Needed: the driven gear of the bevel pair that bends a robot's wrist. It sits on the input stub of a bought reducer and goes into the housing together with it.

- Pinion: module 3, 26 teeth, 12 mm face; ratio 1:1, axes crossing at 90°.
- Measured from the crossing point along this gear's axis, the stub is 20.03 mm in diameter from 34.7 to 58 mm, where a 40 mm shoulder begins.
- The stub has a 6 mm wide key whose top is 12 mm from the axis.
- The pair's play is set by a shim at the pinion, so this gear needs one fixed position.
- It enters through a 95 mm opening.
- Peak torque 50 Nm at 1,760 rpm, both ways, in grease.
- 100 a year.

The shoulder is the only axial stop, so the hub reaches back to it, at 58 mm, and places the teeth without a shim. At 40 mm the hub matches the shoulder. It lengthens the bore to 24.3 mm, about 1 mm more than the stub, so the stub never stands proud between the gears.

The bore is ground to 20 mm for a press fit on the stub, which takes out play when the torque reverses. A through keyway, 6 mm wide and 12.8 mm from the axis, leaves 0.8 mm above the key and 7.2 mm of hub.

At the teeth's mean radius of 34.8 mm, 50 Nm means 1.4 kN. Straight stub teeth in case-hardened 16MnCr5 take that. The tips measure 81.4 mm and pass the opening. The blank is turned, its teeth are cut towards the apex, and the pair is lapped together.

The part in CadQuery (millimetres):

```python
"""J5 bevel."""

import math
import cadquery as cq

EDGE = 0.5
BACKLASH = 0.05


def toward(a, b):
    """The point on the line from a to b where the chamfer of corner a ends."""
    k = EDGE / math.dist(a, b)
    return a[0] + k * (b[0] - a[0]), a[1] + k * (b[1] - a[1])


def on_cone(bevel, height, toe=False):
    """(diameter, z) at so many modules above the pitch cone, on the back cone or at the toe."""
    module, teeth, width = bevel
    r, h = module * teeth / 2, height * module / math.sqrt(2)
    k = 1 - width / (r * math.sqrt(2)) if toe else 1
    return round(2 * k * (r + h), 2), round(k * (h - r), 2)


def bevel_rim(bevel):
    """Back cone, face cone and toe of a bevel gear's blank."""
    return [on_cone(bevel, -1.9), on_cone(bevel, 0.8), on_cone(bevel, 0.8, True), on_cone(bevel, -1.9, True)]


def bevel_flank(bevel):
    """The middle of a tooth gap's round root, then its flank, on the back cone: (half width, height above the pitch cone)."""
    m, teeth, _ = bevel
    back = m * teeth / math.sqrt(2)
    base = back * math.cos(math.radians(20))
    involute = lambda r: math.sqrt(max(r * r / base**2 - 1, 0)) - math.acos(min(base / r, 1))
    angle = lambda r: (math.pi * m / 2 + BACKLASH) / (2 * back) - involute(back) + involute(r)
    return [(0, -m), *((r * math.sin(angle(r)), r * math.cos(angle(r)) - back) for r in (back - 0.78 * m, back, back + 1.1 * m))]


def bevel_teeth(bevel):
    """The gaps between straight stub teeth that run to the apex; the first tooth points to +x."""
    module, teeth, width = bevel
    r = module * teeth / 2
    ends = []
    for k in (0.9 - width / (r * math.sqrt(2)), 1.04):
        heel = cq.Plane(origin=(k * r, 0, -k * r), xDir=(0, 1, 0), normal=(1, 0, -1))
        root, *other = [(k * w, k * h) for w, h in bevel_flank(bevel)]
        one = [(-w, h) for w, h in other]
        ends.append(
            cq.Workplane(heel)
            .moveTo(*one[2])
            .threePointArc(one[1], one[0])
            .threePointArc(root, other[0])
            .threePointArc(other[1], other[2])
            .close()
            .val()
        )
    gap = cq.Solid.makeLoft(ends, True)
    return cq.Compound.makeCompound(
        [gap.moved(cq.Location((0, 0, 0), (0, 0, 1), 360 * (k + 0.5) / teeth)) for k in range(teeth)]
    )


BIG_BEVEL = (3, 26, 12)  # module, teeth, width of a mitre gear, apex at the origin, teeth facing +z
BIG_BACK = bevel_rim(BIG_BEVEL)[0][1]
BIG_FACE = bevel_rim(BIG_BEVEL)[3][1]
J5_STUB = 20
BEVEL_HUB = -58
J5_BEVEL_WAY = (6, J5_STUB / 2 + 2.8)  # width and reach of the keyway in the hub, toward +x

# Half section of the blank, with its square outside edges chamfered
bore, hub = J5_STUB / 2, 40 / 2
back, heel_tip, toe_tip, toe = [(d / 2, z) for d, z in bevel_rim(BIG_BEVEL)]
blank = (
    cq.Workplane("XZ")
    .polyline([
        (bore + EDGE, BEVEL_HUB),
        (hub - EDGE, BEVEL_HUB),
        (hub, BEVEL_HUB + EDGE),
        (hub, BIG_BACK),
        back,
        toward(heel_tip, back),
        toward(heel_tip, toe_tip),
        toward(toe_tip, heel_tip),
        toward(toe_tip, toe),
        toe,
        (bore + EDGE, BIG_FACE),
        (bore, BIG_FACE - EDGE),
        (bore, BEVEL_HUB + EDGE),
    ])
    .close()
    .revolve(360, (0, 0, 0), (0, 1, 0))
)

way_width, way_reach = J5_BEVEL_WAY
keyway = cq.Workplane("XY", origin=(0, 0, BEVEL_HUB)).box(
    way_reach, way_width, BIG_FACE - BEVEL_HUB, centered=(False, True, False)
)

result = blank.cut(cq.Workplane(obj=bevel_teeth(BIG_BEVEL))).cut(keyway)
```
